On a laboratory shaker a moving table carries the removable tray and sheds spilt liquid clear of the posts below it.

Datum: table's middle; z = 0 on the tops of four posts that support it.

- M5 screws go down into the posts at (±110, ±110).
- Four tray pins, 18 mm at the foot, stand on top at (±145, ±145), held by M5 screws from below.
- Each pin presses down with up to 75 N.
- The table moves in a 10 mm circle at 500 rpm and must stay above a body of 350 x 355 mm.
- Collars round the posts reach up to z = -11.8. Liquid leaving the table must do so below their tops.
- Fixed screw heads on the body reach up to z = -20.1.
- Wiped with water and 70% ethanol.
- Low mass is wanted; 1,000 a year.

The table swings, so its mass must be balanced; in aluminium it weighs about 0.9 kg. One laser-cut sheet with four folded sides gives both a stiff plate and a drip skirt.

At 330 mm square with 5 mm of swing it reaches 170 mm from the middle, inside the body's 175 mm. The sides are 21 mm high overall and end at z = -18.5. That is 6.7 mm below the collars' tops and 1.6 mm above the screw heads.

The pins stand 49.5 mm outside the posts. With 75 N, and only 50 mm of sheet width counted, 2.5 mm sheet sees 75 × 49.5 / 52 = 71 MPa, well below the alloy's yield of about 190 MPa.

5052-H32 folds at an inside radius of one thickness, where 6061-T6 would crack. Square reliefs free the corners, and the sides meet with a 0.2 mm seam. Left open, the skirt would leak there: each relief is a 5 mm square whose lower edge lies 9.3 mm above the collars' tops, and liquid must leave below them. So neutral-cure silicone, laid from inside after anodising, fills all four reliefs flush and covers the seams below them down to the skirt's edge. It doesn't corrode aluminium, and it withstands wiping with water and 70% ethanol. Anodising protects the surface.

CAD program (build123d, mm):

```python
"""Table; z = 0 is the sheet's top face, 2.5 mm above the brief's datum, and the sides hang down."""

from build123d import *

MIN = (Align.CENTER, Align.CENTER, Align.MIN)
CLEAR = {3: 3.4, 4: 4.5, 5: 5.5, 6: 6.6}  # screw holes, ISO 273 medium
SEAM = 0.2  # gap between two flanges at a folded corner


def corners(x, y):
    return [(-x, -y), (x, -y), (x, y), (-x, y)]


POST_XY = 110
POSTS = corners(POST_XY, POST_XY)
TABLE_W = 330
TABLE_H = 21
TABLE_T = 2.5
PINS = corners(145, 145)


def section(points, t):
    """Section of a sheet bent at an inside radius of one thickness; its outer corners run anticlockwise."""
    with BuildSketch() as sketch:
        with BuildLine():
            FilletPolyline(points, radius=2 * t)
            offset(amount=t, side=Side.LEFT)
        make_face()
    return sketch.sketch


def channel(width, height, length, t):
    """A U along y that stands on z = 0."""
    with BuildPart() as part:
        with BuildSketch(Plane.XZ):
            add(section([(-width / 2, height), (-width / 2, 0), (width / 2, 0), (width / 2, height)], t))
        extrude(amount=length / 2, both=True)
    return part.part


def folded_box(width, depth, height, t):
    """A sheet with four flanges over square reliefs; front and rear cover the ends of the sides."""
    with BuildPart() as part:
        for across, along, wall, turn in ((width, depth, depth - 2 * (t + SEAM), 0), (depth, width, width, 90)):
            add(channel(across, height, along - 4 * t, t), rotation=(0, 0, turn))
            with Locations((0, 0, 2 * t)), PolarLocations((across - t) / 2, 2, turn):
                Box(t, wall, height - 2 * t, align=MIN)
    return part.part


with BuildPart() as part:
    add(folded_box(TABLE_W, TABLE_W, TABLE_H, TABLE_T), rotation=(180, 0, 0))  # the silicone in the reliefs and over the seams is not drawn
    with Locations(POSTS + PINS):
        Hole(CLEAR[5] / 2)

result = part.part
```
